A camera gimbal's roll motor needs a bracket that stands on two rubber isolators; ten a year. Take the roll axis as datum, with x measured forward from the gimbal's centre. The motor, 52 mm across and 15 W, has its base at x 50, facing forward, with an 11.98 mm spigot 1 mm long and four M3 threads at 45° on a 20 mm circle; its bell turns behind that face. The isolators end at z −12, at x 49, y ±31, each with an M3 stud 6 mm long pointing up. An encoder board with two M2 holes 26 mm apart across the axis must lie at x 57, facing a 7.5 mm magnet cup on the axis. A push on the boom puts about 160 N across the axis, or 205 N along it.

The motor's heat and a true pilot both favour aluminium, here 6061-T6 milled from a block. The pilot is reamed to 12 mm in the same set-up as the motor's face, so the axis stands square to it.

The plate is 4 mm thick, from x 50 to 54. The studs at x 49 would miss it, so a foot at each side reaches back to x 45 and gives the M3 thread metal all round. The feet start at y ±27.5, 1.5 mm clear of the turning bell.

The 12 mm pilot goes right through and lets the magnet cup pass. Two 3 mm bosses hold the encoder board off the plate and its countersunk motor screws.

With 205 N along the axis, the 62 mm between the studs taken as a simple beam and 12 mm of height left beside the pilot, the plate sees about 100 MPa, under half its yield.

The model, in CadQuery:

```python
"""Motor carrier. A plate ahead of the roll motor, with a foot on each side of the bell."""

import cadquery as cq

M3_CLEAR = 3.4
SINK_D = 6.8  # for ISO 10642 M3
BLOCK_TOP = -13
GIMBAL_H = 18
BASE_HOLES = 20
BASE_PILOT = 12
YOKE_T = 4
YOKE_FRONT = 32
ENCODER_BOSS, ENCODER_BOSS_D = 3, 5
ROLL_BASE = YOKE_FRONT + GIMBAL_H
ISOLATOR_X, ISOLATOR_Y, TRAVEL = 49, 31, 1
CARRIER_Y, CARRIER_Z, CARRIER_CROWN, CARRIER_CORNER = 35, BLOCK_TOP + TRAVEL, 14, 1.5
CARRIER_OUTLINE = [(-CARRIER_Y, CARRIER_Z), (-CARRIER_Y, -3), (-CARRIER_CROWN, -CARRIER_Z), (CARRIER_CROWN, -CARRIER_Z), (CARRIER_Y, -3), (CARRIER_Y, CARRIER_Z)]
CARRIER_HOLE_D, CARRIER_HOLE_Y, CARRIER_HOLE_Z = 8, 21.5, -4.5
FOOT_X, FOOT_Y, FOOT_TAP = 45, 27.5, 7.5
ENCODER_SCREWS = 26
SIDES = (-1, 1)


def carrier_plate(start, end):
    """The carrier's outline between two values of x, with a thread for each isolator's stud."""
    return (
        cq.Workplane("YZ", origin=(start, 0, 0))
        .polyline(CARRIER_OUTLINE)
        .close()
        .extrude(end - start)
        .edges("|X")
        .fillet(CARRIER_CORNER)
        .copyWorkplane(cq.Workplane("YZ", origin=(end, 0, 0)))
        .pushPoints([(s * CARRIER_HOLE_Y, CARRIER_HOLE_Z) for s in SIDES])
        .hole(CARRIER_HOLE_D)
        .copyWorkplane(cq.Workplane("YX", origin=(ISOLATOR_X, 0, CARRIER_Z)))
        .pushPoints([(s * ISOLATOR_Y, 0) for s in SIDES])
        .cboreHole(2.5, 3, FOOT_TAP, FOOT_TAP + 1)
    )


def motor_mount(body, x):
    """Reamed pilot, screw holes and encoder bosses for a gimbal motor's base; x is the base's face."""
    back = cq.Workplane("YZ", origin=(x + YOKE_T, 0, 0))
    boss_top = cq.Workplane("YZ", origin=(x + YOKE_T + ENCODER_BOSS, 0, 0))
    encoder_screws = [(s * ENCODER_SCREWS / 2, 0) for s in SIDES]
    return (
        body.copyWorkplane(back)
        .pushPoints(encoder_screws)
        .circle(ENCODER_BOSS_D / 2)
        .extrude(ENCODER_BOSS)
        .copyWorkplane(boss_top)
        .pushPoints(encoder_screws)
        .hole(2)
        .copyWorkplane(back)
        .pushPoints([(0, 0)])
        .hole(BASE_PILOT)
        .copyWorkplane(back)
        .polarArray(BASE_HOLES / 2, 45, 360, 4)
        .cskHole(M3_CLEAR, SINK_D, 90)
    )


bell_space = cq.Workplane("XY", origin=(FOOT_X, 0, 0)).box(
    ROLL_BASE - FOOT_X, 2 * FOOT_Y, -2 * CARRIER_Z, centered=(False, True, True)
)
carrier = carrier_plate(FOOT_X, ROLL_BASE + YOKE_T).cut(bell_space)
carrier = motor_mount(carrier, ROLL_BASE)

result = carrier
```
